The last turning piece of a welding robot carries the torch mount, and shields the torch cable from the reducer round it. Heights are from the reducer's output face, up into the wrist, in mm.
- Reducer output: Ø46 centring bore, 13 deep; six M4 threads on Ø56; an O-ring in its face.
- Above that bore a sleeve of Ø43 bore spins at 2,600 rpm, from 13.1 to 31.
- A lip seal for Ø42 sits from 33 to 37.
- A fixed plate with a Ø76 hole reaches 4 below the face.
- Torch mount: Ø108, with a Ø70 recess 4 deep; six M4 screws on Ø56; a Ø4 dowel. It must clear the fixed plate.
- Keep a Ø40 way open for the cable.
- Loads: 300 N at the tool face, 40 N·m of twist.
- Quantity: 400 a year.

Between a Ø40 way and a Ø42 seal only 1 mm of wall is left, so the tube must be steel. I turn the whole piece from hollow 42CrMo4 bar, with the thin tube last, while the rest is still solid enough to hold.

The disc is Ø70 and 9 mm thick. Four of those millimetres pass the fixed plate, four enter the torch mount, and one is running clearance. Above it, 11 mm of Ø45.96 centres the flange in the reducer. The tube then runs at Ø41.96 up to 39, through the seal, 0.5 mm clear of the spinning sleeve.

Both sets of screws share the Ø56 circle, turned 30° to each other. Those into the reducer have sunk heads, so the tool face stays flat; the others are M4 threads right through. The dowel sits midway between two of them. At 40 N·m each reducer screw carries 40 / 0.028 / 6 = 238 N, modest for an M4.

The part in CadQuery (millimetres):

```python
"""Tool flange. z = 0 is the wrist's centre, 85 above the reducer's output face; z points up into the wrist."""

import math
import cadquery as cq

FIT = 0.04
LEAD = 0.3  # lead-in chamfer

J6_FACE = -85
HOLLOW_D = 40
FLANGE_FACE = -94
FLANGE_END = -46
TOOL_PILOT, FLANGE_TUBE_D = 70, 42  # the flange's tube shields the torch cable from the reducer's spinning sleeve
J6_OUTPUT_BORE, J6_OUTPUT_BACK = 46, -72  # the reducer's bore that centres the flange, and the level where it ends
SCREW_PCD = 56
SCREW_D, SCREW_CLEARANCE, SCREW_COUNTERBORE = 4, 4.5, 7.5
SCREW_SUNK = 4.5
DOWEL_D, DOWEL_LENGTH, DOWEL_ANGLE = 4, 10, 15

pilot_r = TOOL_PILOT / 2
output_r = (J6_OUTPUT_BORE - FIT) / 2
tube_r = (FLANGE_TUBE_D - FIT) / 2
hollow_r = HOLLOW_D / 2
output_end = J6_OUTPUT_BACK - 2

# (radius, level), with a lead-in on every edge that stands out
flange = (
    cq.Workplane("XZ")
    .polyline([
        (pilot_r - LEAD, FLANGE_FACE),
        (pilot_r, FLANGE_FACE + LEAD),
        (pilot_r, J6_FACE - LEAD),
        (pilot_r - LEAD, J6_FACE),
        (output_r, J6_FACE),
        (output_r, output_end - LEAD),
        (output_r - LEAD, output_end),
        (tube_r, output_end),
        (tube_r, FLANGE_END - LEAD),
        (tube_r - LEAD, FLANGE_END),
        (hollow_r + LEAD, FLANGE_END),
        (hollow_r, FLANGE_END - LEAD),
        (hollow_r, FLANGE_FACE + LEAD),
        (hollow_r + LEAD, FLANGE_FACE),
    ])
    .close()
    .revolve(360, (0, 0), (0, 1))
)

# J6 flange screws and insulator screws; threads are plain, at their major diameter
tool_face = cq.Workplane(cq.Plane(origin=(0, 0, FLANGE_FACE), xDir=(1, 0, 0), normal=(0, 0, -1)))
flange = (
    flange.copyWorkplane(tool_face)
    .polarArray(SCREW_PCD / 2, 30, 360, 6)
    .cboreHole(SCREW_CLEARANCE, SCREW_COUNTERBORE, SCREW_SUNK)
    .copyWorkplane(tool_face)
    .polarArray(SCREW_PCD / 2, 0, 360, 6)
    .hole(SCREW_D)
)

# Tool dowel: a reamed hole, with the drill's tip below it
reamed_r, core = DOWEL_D / 2, (DOWEL_D - 0.2) / 2
reamed_depth = DOWEL_LENGTH / 2
drill_depth = reamed_depth + 1.5
tip = drill_depth + core * math.tan(math.radians(20))
angle = math.radians(DOWEL_ANGLE)
dowel_hole = (
    cq.Workplane("XZ")
    .polyline([
        (0, 0),
        (reamed_r, 0),
        (reamed_r, reamed_depth),
        (core, reamed_depth),
        (core, drill_depth),
        (0, tip),
    ])
    .close()
    .revolve(360, (0, 0), (0, 1))
    .translate((SCREW_PCD / 2 * math.cos(angle), SCREW_PCD / 2 * math.sin(angle), FLANGE_FACE))
)

result = flange.cut(dowel_hole)
```
